Between a robot's tool flange and its vacuum gripper sits one plate, which carries the gripper on four posts and passes the vacuum. The flange is 70 mm across, with eight M6 threads on a 60 mm circle and, on the same circle at 22.5° and 202.5°, two 6 mm dowels standing 8 mm proud. At its centre is a vacuum port with an O-ring; on the gripper's side an M8 hose fitting with a thread 6 mm long connects there. The posts stand on a 120 mm square, each with an M8 stud and a 12 mm shoulder, and are secured by nuts from behind. Gripper and carton bend the plate with up to 30 N m. Volume is 400 a year, for dry indoor use.

The plate spreads the load from a 60 mm circle to a 120 mm square. I mill it from 6061-T6, 10 mm thick and 170 mm square, because every kilogram here comes off the payload.

Bending is mild: 30 N m puts 250 N on each pair of posts, 25 mm outside the flange's edge. That makes 6.3 N m, about 5 MPa across a 70 mm width. The thickness comes from the dowels, which stand 8 mm out, and from the hose fitting's thread. An M8 hole tapped through the centre takes that fitting and meets the flange's port, so the air needs no pipe round the joint.

One dowel hole is reamed to 6.02 mm and locates the plate. The other is a slot 10 mm long toward the centre, which only sets the angle and forgives the spacing. A plain 6 mm hole would be up to 0.022 mm too tight: the dowels are pressed into the flange, so they are ground to m6, 6.004 to 6.012 mm, and a 0.01 mm anodised coat would narrow the hole by another 0.01 mm. So hole and slot are both 6.02 mm wide and masked for anodising; that leaves at least 0.008 mm of play. The 25 mm corners run concentric with the post holes. Anodising keeps the surface clean. Sharp outer edges could cut a hand that fits the gripper, so they are broken by 0.5 mm before the plate is anodised.

CAD program (CadQuery, mm):

```python
"""Adapter plate."""

import math
import cadquery as cq

CLEARANCE = {3: 3.4, 4: 4.5, 5: 5.5, 6: 6.6, 8: 9, 10: 11, 12: 13.5, 16: 20}


def polar(r, angle):
    return r * math.cos(math.radians(angle)), r * math.sin(math.radians(angle))


def ring(d, count, start=0):
    return [polar(d / 2, start + k * 360 / count) for k in range(count)]


def corners(w, h, u=0, v=0):
    return [(u + i * w / 2, v + j * h / 2) for i, j in ((1, 1), (-1, 1), (-1, -1), (1, -1))]


FIT = 0.02  # the locating hole's and the slot's width over the dowel's diameter; both are masked for anodising
EDGE = 0.5  # outer edges that a hand meets are broken by this
AIR_THREAD = 8
FLANGE_PIN = 6
FLANGE_PIN_ANGLE = 22.5
FLANGE_PINS = ring(60, 2, FLANGE_PIN_ANGLE)
ADAPTER, ADAPTER_THICK = (170, 170, 25), 10
TOOL_BOLT = 6
TOOL_BOLTS = ring(60, 8)
POSTS = corners(120, 120)
POST_THREAD = 8
DOWEL_SLOT = (FLANGE_PIN + 4, FLANGE_PIN + FIT, 2.5)  # the second dowel only clocks the plate

width, height, radius = ADAPTER
plate = (
    cq.Workplane("YZ")
    .rect(width, height)
    .extrude(ADAPTER_THICK)
    .edges("|X")
    .fillet(radius)
    .faces("|X")
    .edges()
    .chamfer(EDGE)
)

slot_length, slot_width, slot_radius = DOWEL_SLOT
slot = (
    cq.Workplane("YZ")
    .transformed(offset=(*FLANGE_PINS[1], 0), rotate=(0, 0, FLANGE_PIN_ANGLE))
    .rect(slot_length, slot_width)
    .extrude(ADAPTER_THICK)
    .edges("|X")
    .fillet(slot_radius)
)
plate = plate.cut(slot)

for spots, d in (
    (TOOL_BOLTS, CLEARANCE[TOOL_BOLT]),
    (FLANGE_PINS[:1], FLANGE_PIN + FIT),
    (POSTS, CLEARANCE[POST_THREAD]),
    ([(0, 0)], AIR_THREAD),
):
    plate = plate.cut(cq.Workplane("YZ").pushPoints(spots).circle(d / 2).extrude(ADAPTER_THICK))

result = plate
```
